The case of a robot-held endoscope is a round, open-topped shell. This part finishes its top edge and carries the lid.

- Case at its top: 51 mm outside, 2 mm wall.
- Lid: 44.6 mm across, 1.5 mm thick, to lie flush with this part's top, 4.5 mm above the case's edge.
- The endoscope's 13 mm camera head stands 13.5 mm off the case's centre and passes through as the closed case is lowered over it.
- Gloved hands grip here when the tool is drawn out, so edges must be soft.
- Washed and steamed after every use; joints must be closed.
- It marks the tool's top by colour.
- 20 a year.

A ring with a step on each side does this: one step plugs into the case and the other seats the lid. For 20 a year I print it in PA12, coat it with epoxy against steam, and glue both joints shut.

A skirt 46.2 mm across and 1.5 mm long drops into the case's 47 mm mouth with 0.4 mm for glue. Above it the ring is 51.8 mm across, so it overhangs the case by 0.4 mm and hides small errors between the two. The upper outer edge is rounded to 1.5 mm for the glove. The lower outer edge is rounded to 0.3 mm, since it stands 0.4 mm proud of the case where fingers pull upward, and a square edge there would bite into the glove. The round ends 0.1 mm outside the case's wall, so it doesn't open the glued joint.

The lid lies in a recess 45 mm across and 1.5 mm deep, on a ledge 1.2 mm wide. The ledge can't be much wider: the camera head reaches 13.5 + 6.5 = 20 mm from the centre, and the ring's inner radius is 21.3 mm.

Blue as the finish sets it off from the white case.

CAD program (CadQuery, mm):

```python
"""Scope rim. The case's edge lies at z = 57 and its centre at x = 13.5; the camera head's axis is at x = 0."""

import cadquery as cq

SCOPE_ROWS = [(-39, 12.5, 22), (57, 13.5, 25.5)]  # z, centre, radius

z, centre, radius = SCOPE_ROWS[-1]


def disc(r, low, high):
    """Extrudes a disc about the case's centre from z = low to z = high."""
    return cq.Workplane("XY", origin=(centre, 0, low)).circle(r).extrude(high - low)


result = (
    disc(radius + 0.4, z, z + 4.5)
    .edges(">Z").fillet(1.5)
    .edges("<Z").fillet(0.3)  # the overhang, where fingers pull
    .union(disc(radius - 2.4, z - 1.5, z))
    .cut(disc(radius - 4.2, z - 2, z + 5))
    .cut(disc(radius - 3, z + 3, z + 5))
)
```
